- Closes the left side of a robot's cage, and carries three circuit boards inside and the controls. Datum: panel centre; x forward, y up; mm.
- Cage: M5 nuts behind 5.5 mm holes at (±216, ±142.9). The side is 470 x 311.
- Boards stand on M3 pillars with studs 6 long. Motor amplifier: pattern 150 x 120 round (95, -55.6), and two supports under its plugs at (80, -97.6) and (110, -97.6). Converter: 152 x 37 round (-115, -40.6). USB board: 137 x 80 round (-112, 39.4).
- Two toggle switches at (25, 89.4) and (70, 89.4): M12 thread 12 long, nut 2.5, with a keyway at the top 1.9 wide and 0.9 deep. They must not turn.
- Charge socket, M12, at (115, 89.4).
- Hands push plugs on and work the switches.
- Five a year, indoors; students should see the boards.

The boards should be seen and must not short, so the panel is clear acrylic, laser-cut to 467.6 x 304.8 mm.

The pillars settle the thickness. Threads cut in acrylic crack, so each stud goes into a brass M3 insert 5 mm long. A 6 mm sheet holds the insert and the whole stud, and leaves the switch thread enough length for its nut: 6 + 2.5 = 8.5 of 12 mm.

There are 14 insert holes of 4 mm: four for each board and two behind the amplifier's plugs, so that pushing a plug home doesn't bend the board. They are drilled after cutting, since an insert's grip depends on the bore.

The controls sit in 12.2 mm holes. In the two switch holes a key 1.7 mm wide reaches 0.8 mm into the bore and enters the switch's keyway. The laser cuts it with the hole, and it saves a locking washer. Four 5.5 mm holes let M5 screws clamp the panel to the cage.

The part in FreeCAD (millimetres):

```python
"""Side panel."""

import math

import FreeCAD as App
import Part
from FreeCAD import Vector

ANGLE, WALL = 25.4, 3.2  # stock angle, 1 x 1 x 1/8 inch
GAUGE = ANGLE / 2  # hole line, from the heel
SHORT_RAIL, CAGE_L = 304.8, 457.2  # 12 and 18 inch
BASE_Z = 310
TOP_Z = BASE_Z + SHORT_RAIL + 2 * WALL
MID_Z = (BASE_Z + TOP_Z) / 2
SIDE_X = SHORT_RAIL / 2 + WALL
END_Y = CAGE_L / 2 + 2 * WALL
CORNER = SIDE_X - GAUGE  # corner screws, from the middle of a face
SIDE_GAUGE = 19  # side screws stand further in, so that the screws of a corner miss each other
SIDE_SCREW_Y = END_Y - SIDE_GAUGE
CLEAR = {2.2: 2.7, 2.9: 3.4, 3: 3.4, 4: 4.5, 5: 5.5, 6: 6.6}  # clearance holes
INSERT = {3: 4, 4: 5}
PANEL_T = 6
AMP_AT = (95, 410)
AMP_HOLES = (150, 120)
AMP_POSTS = [(-15, -42), (15, -42)]
CONVERTER_AT = (-115, 425)
CONVERTER_HOLES = (152, 37)
IO_AT = (-112, 505)
IO_HOLES = (137, 80)
SWITCHES_Y, SOCKET_Y, SWITCH_Z, PANEL_HOLE = (25, 70), 115, 555, 12.2
SWITCH_KEY = (1.7, 0.8)
BOTH = (-1, 1)


def rod(d, z0, z1, *spots):
    """Upright cylinders from z0 to z1, at the given spots."""
    return [Part.makeCylinder(d / 2, z1 - z0, Vector(x, y, z0)) for x, y in spots]


def keyed_hole(x, y):
    """Cutter for a switch hole with a key at its top."""
    r = PANEL_HOLE / 2
    w = SWITCH_KEY[0] / 2
    h = math.sqrt(r**2 - w**2)
    left, right = Vector(x - w, y + h, 0), Vector(x + w, y + h, 0)
    key_y = y + r - SWITCH_KEY[1]
    arc = Part.Arc(left, Vector(x, y - r, 0), right).toShape()
    key = Part.makePolygon([right, Vector(x + w, key_y, 0), Vector(x - w, key_y, 0), left])
    return Part.Face(Part.Wire([arc] + key.Edges)).extrude(Vector(0, 0, PANEL_T))


def grid(size, centre=(0, 0)):
    return [(centre[0] + i * size[0] / 2, centre[1] + j * size[1] / 2) for j in BOTH for i in BOTH]


PANEL_SIZE = (2 * (END_Y - WALL) + 4, SHORT_RAIL)
PANEL_SCREWS = grid((2 * SIDE_SCREW_Y, 2 * CORNER))
PANEL_INSERTS = [p for size, (y, z) in ((AMP_HOLES, AMP_AT), (CONVERTER_HOLES, CONVERTER_AT), (IO_HOLES, IO_AT)) for p in grid(size, (y, z - MID_Z))]
PANEL_INSERTS += [(AMP_AT[0] + x, AMP_AT[1] - MID_Z + y) for x, y in AMP_POSTS]
PANEL_CONTROLS = [(y, SWITCH_Z - MID_Z) for y in (*SWITCHES_Y, SOCKET_Y)]
SHEET_CORNER = 1.5

panel = Part.makeBox(*PANEL_SIZE, PANEL_T, Vector(-PANEL_SIZE[0] / 2, -PANEL_SIZE[1] / 2, 0))
panel = panel.makeFillet(SHEET_CORNER, [e for e in panel.Edges if e.BoundBox.ZLength > PANEL_T / 2])

holes = rod(CLEAR[5], 0, PANEL_T, *PANEL_SCREWS)
holes += [keyed_hole(y, z) for y, z in PANEL_CONTROLS[:2]]  # keys keep the switches from turning
holes += rod(PANEL_HOLE, 0, PANEL_T, *PANEL_CONTROLS[2:])
holes += rod(INSERT[3], 0, PANEL_T, *PANEL_INSERTS)
panel = panel.cut(holes)

result = panel
Part.show(result)
```
